Design the blade of a rudder that works in the jet of a 40 mm propeller, on a boat that also goes astern. 1,000 a year.

Datum is the stock's axis, and heights are from the hull's roof above it. The stock is 5 mm stainless. It has a slit 1.3 mm wide, open at its lower end, from 28.7 up to 4.7 mm below the roof, and the blade has to stay in it permanently. A washer turns just above the slit. A guard's floor lies 52.5 mm below the roof. The propeller's hub ends 17 mm ahead of the axis, and the guard's open end is 27 mm aft of it. The rudder swings 35 degrees each way in water moving at up to 2.8 m/s. Its servo gives 0.3 N m through equal arms. Weed and gravel will touch it.

Between washer and guard there is room for a blade 44.3 mm high, which leaves 3.5 mm over the guard's floor. I make it 35 mm long at the top and 28 at the bottom, with 24 mm aft of the axis and 11 ahead. The part ahead balances some of the load, and it clears the propeller's hub by 6 mm.

The area is about 1,390 mm², so the jet pushes with 500 x 2.8² x 0.00139 x 1.2 = 6.5 N. Going astern, with the force some 16 mm from the axis, the servo sees 0.10 N m of its 0.3.

The slit takes 1.2 mm sheet with 0.1 mm left for braze. Water load bends the tail by only about 5 MPa, so that thickness is ample. Stainless 304 brazes to the stock and does not rust. A flat blank is cut by laser and tumbled, which takes off the burr. All four corners are rounded to 4 mm, so weed slips off.

The part in OpenSCAD (millimetres):

```openscad
// Rudder blade. Lies flat: x runs forward from the stock's axis, and y is the height in the boat, whose zero lies 62 mm above the hull's roof.

$fn = 96;

SEAL_T = 1;
KEEL = -90;
TUNNEL = 28;  // height of the propeller tunnel
ROOF = KEEL + TUNNEL;
RUDDER_FLANGE = [17, 2.5];
SLEEVE_Z = ROOF - SEAL_T;  // the flange's face, on its washer under the hull
BLADE_X = [-24, 11];
BLADE_Z = [-111, SLEEVE_Z - RUDDER_FLANGE[1] - 1.2];
BLADE_T = 1.2;
CORNER_R = 4;

module outline() {
    offset(r = CORNER_R) offset(delta = -CORNER_R)
        polygon([
            [BLADE_X[0], BLADE_Z[1]],
            [BLADE_X[0] + 4, BLADE_Z[0]],
            [BLADE_X[1] - 3, BLADE_Z[0]],
            [BLADE_X[1], BLADE_Z[1]]
        ]);
}

module blade() {
    linear_extrude(height = BLADE_T) outline();
}

blade();
```
